Beside each front pillar of a tow tractor's cab an obstacle lidar stands on a shelf, and the windscreen wiper throws water at it. A shield is needed that does not blind it forward or across the tractor's front. From the lidar's axis at shelf height, the pillar's outer face lies 48 mm inboard. Its front face is 43 behind at that height and leans back 22 degrees from upright. The lidar's lead leaves the outer face through a grommet 22 in diameter, centred 22 above the shelf and 40 behind the front face, measured square to it. The lidar is 68 in diameter and 82 high, and looks out between about 36 and 68 above the shelf. Loads are wind and a cleaning brush. Two per tractor make 200 a year.

The water comes from inboard and behind, so a flat plate on the pillar's outer face is in its way. It is 3 mm S235, laser-cut and welded on, and clears the lidar's body by 11 mm.

It laps the pillar by 25 mm, measured square to the leaning face, and its rear edge follows that lean. It starts 2 mm above the shelf and ends at 78, so it covers the whole window.

The front edge decides what the lidar loses. I stop it 14 mm behind the axis. With the plate's inboard face 48 mm to the side, the lidar still sees everything ahead, straight across, and 16 degrees further back. Spray that passes ahead of that edge can still reach the window; I accept that for the view. The upper front corner has a 10 mm radius because people clean there. Being flat, the part fits left and right.

The model, in CadQuery:

```python
"""Lidar cheek.

X runs forward and Z up from the floor under the tractor's rear axle; the lidar's axis meets the shelf at X 1108, Z 1600.
Y runs from the plate's own middle plane.
"""

import math
import cadquery as cq

SHEET = 3
CAB_FRONT = 1295
KNEE_Z = 1030
RAKE_ANGLE = 22
SHELF_X = 1108
SHELF_Z = 1600


def rake_x(z, inset=0):
    """The front pillar's face at height z, or a line that far behind it."""
    angle = math.radians(RAKE_ANGLE)
    return CAB_FRONT - (z - KNEE_Z) * math.tan(angle) - inset / math.cos(angle)


low, top, front, lap = SHELF_Z + 2, SHELF_Z + 78, SHELF_X - 14, 25
cheek = (  # shields the lidar from the wiper's spray
    cq.Workplane("XZ")
    .polyline([(rake_x(low, lap), low), (front, low), (front, top), (rake_x(top, lap), top)])
    .close()
    .extrude(SHEET / 2, both=True)
    .edges("|Y and (<X or <Z)")
    .fillet(4)
    .edges("|Y and >X and >Z")
    .fillet(10)
)

result = cheek
```
